Each guide roller of a robot's door turns on a fixed axle under a curved nylon rack, four to a robot and 6,000 a year. The rack is 8 mm thick at that place, and its underside is the datum. The plastic roller is 10 mm across and 5.5 mm long with a 5.1 mm bore, and runs in a channel whose floor lies 8.5 mm below the rack. The axle must keep the roller from dropping out and hold by itself in the nylon, since the rack's upper side is hard to reach once the door is on. The roller presses sideways with up to 105 N, about 4 mm below the rack. The robot is wet-wiped, and the axle gets no grease.

One turned pin does three jobs along its length. Stainless steel 303 cuts freely and won't rust against the dry roller.

The journal is 5 mm across and 5.8 mm long: 0.1 mm of play in the roller's bore and 0.3 mm along it. A head of 7.8 mm diameter keeps the roller on. It is only 1.2 mm thick, so the pin ends 7 mm below the rack and clears the channel's floor by 1.5 mm.

The shank is 4.04 mm across, for a press fit in a 4 mm hole, and its knurl bites into the nylon. It is 7 mm long with a tapered tip, so it stays inside the 8 mm rack. The journal's shoulder seats on the rack and sets the depth. At that shoulder the load gives 105 × 4 = 420 N mm on 6.5 mm³, or 65 MPa, well below yield.

CAD program (FreeCAD, mm):

```python
"""Roller pin."""

import FreeCAD as App
import Part
from FreeCAD import Vector

ROLLER_H = 5.5
PIN_D = 5
PIN_SEAT, PIN_PRESS = 4, 0.04


def turned(*outline):
    """A piece turned from an outline in (radius, z)."""
    points = [Vector(r, 0, z) for r, z in outline]
    profile = Part.Face(Part.makePolygon(points + points[:1]))
    return profile.revolve(Vector(0, 0, 0), Vector(0, 0, 1), 360)


PIN_OUTLINE = [(3.9, -ROLLER_H - 1.5), (3.9, -ROLLER_H - 0.3), (PIN_D / 2, -ROLLER_H - 0.3), (PIN_D / 2, 0), ((PIN_SEAT + PIN_PRESS) / 2, 0), ((PIN_SEAT + PIN_PRESS) / 2, 6.5), (1.6, 7)]

result = turned((0, PIN_OUTLINE[0][1]), *PIN_OUTLINE, (0, PIN_OUTLINE[-1][1]))
Part.show(result)
```
